A clothes rail has side extensions that slide in and out of its main rail. Each needs something on its hidden inner end, so that it runs smoothly and stays where the user leaves it.

- Datum: the extension's inner end face. The tube is stainless, 22 mm outside with a 20.8 mm bore, sawn square.
- It slides in the main rail: stainless, 23.8 mm bore with the weld bead removed, same axis.
- With a heavy coat at the far end, this end is levered up against the rail with about 95 N.
- One hand must be able to move the extension; it must not drift when the rack is pushed about.
- Metal must not rub on metal here.
- The part goes in from the end at the factory and stays in for good.
- 200,000 a year.

Two jobs pull against each other: carrying 95 N sideways needs something solid, while a steady drag needs something springy. The plug separates them. Next to the tube a solid band runs in the rail and takes the side load. It is 23.4 mm across at the tube, with 0.4 mm of play, and 23.54 mm where the slots begin, with 0.26 mm. Beyond it, six fingers flare to 24.4 mm when free, so the rail's bore presses each inward by about 0.3 mm. That gives the drag, which is to be tuned on samples.

PA6 is springy and slides well on steel, so one moulding does both. The fingers are 1.5 mm thick, divided by 1.5 mm slots along the draw, with a tapered lip for entering the rail.

A hollow spigot 16 mm long holds the plug in the tube. Its four thin fins are 21.4 mm across and bend back in the 20.8 mm bore, so they act as barbs. No hole or glue is needed.

The part in OpenSCAD (millimetres):

```openscad
/* Friction plug. A band that runs in the rail, and flared fingers, drawn at their free size, that drag in its bore. */

$fn = 96;

GUIDE_PLAY = 0.4;
SQUEEZE = 0.6;  // of sprung fingers in a tube
DRAFT = 1;
LEAD_IN = 0.6;
CORNER_R = 0.5;
OUTER_D = 25;
INNER_D = 22;
TUBE_WALL = 0.6;
SPIGOT_L = 16;
SPIGOT_BORE = 15.6;
SPIGOT_WALL = 1.4;
FINS = 4;
FIN_ROOT = 1;
FIN_TIP = 0.7;
FIN_OVER = 0.6;
PLUG_WALL = 1.5;
SKIRT_L = 14;
SKIRT_BAND = 2;
FINGERS = 6;
SLOT = 1.5;
OUTER_BORE = OUTER_D - 2 * TUBE_WALL;
INNER_BORE = INNER_D - 2 * TUBE_WALL;
GUIDE_D = OUTER_BORE - GUIDE_PLAY;
SKIRT_D = OUTER_BORE + SQUEEZE;
EPS = 0.01;

bore = SPIGOT_BORE / 2;
band = GUIDE_D / 2;
lip = SKIRT_D / 2;
top = SKIRT_L + 3 * LEAD_IN;

function lean(length, angle = DRAFT) = length * tan(angle);

// The plug's hollow spigot, from z = 0 down. Its thin fins, drawn free, bend back in the tube's bore and hold as barbs.
module spigot_profile() {
    tip = (INNER_BORE + FIN_OVER) / 2;
    root = bore + SPIGOT_WALL;

    polygon([[bore, 0], [bore + lean(SPIGOT_L), -SPIGOT_L], [root, -SPIGOT_L], [root, 0]]);
    for (k = [0 : FINS - 1])
        translate([0, -SPIGOT_L * (k + 1) / (FINS + 1)])
            polygon([
                [root - EPS, -FIN_ROOT / 2], [root, -FIN_ROOT / 2], [tip, -FIN_TIP / 2],
                [tip, FIN_TIP / 2], [root, FIN_ROOT / 2], [root - EPS, FIN_ROOT / 2]
            ]);
}

module plug_profile() {
    // the corner between floor and skirt is rounded
    flare = atan((lip - band) / (top - SPIGOT_WALL));
    centre = [band - PLUG_WALL + lean(CORNER_R, flare) - CORNER_R / cos(flare), SPIGOT_WALL + CORNER_R];
    steps = 24;
    corner = [
        for (i = [0 : steps])
            let (a = -flare - (90 - flare) * i / steps)
            centre + CORNER_R * [cos(a), sin(a)]
    ];

    polygon(concat(
        [[bore, 0], [band, 0], [lip, SKIRT_L], [lip - LEAD_IN, top], [lip - PLUG_WALL, top]],
        corner,
        [[bore + CORNER_R, SPIGOT_WALL]]
    ));
}

module slots() {
    length = INNER_D / 4;
    spread = 2 * lean(INNER_D);

    for (k = [0 : FINGERS - 1])
        rotate(k * 360 / FINGERS)
            translate([INNER_D / 2, 0, SKIRT_BAND])
                linear_extrude(height = INNER_D, scale = [1 + spread / length, 1 + spread / SLOT])
                    square([length, SLOT], center = true);
}

difference() {
    rotate_extrude() {
        plug_profile();
        spigot_profile();
    }
    slots();
}
```
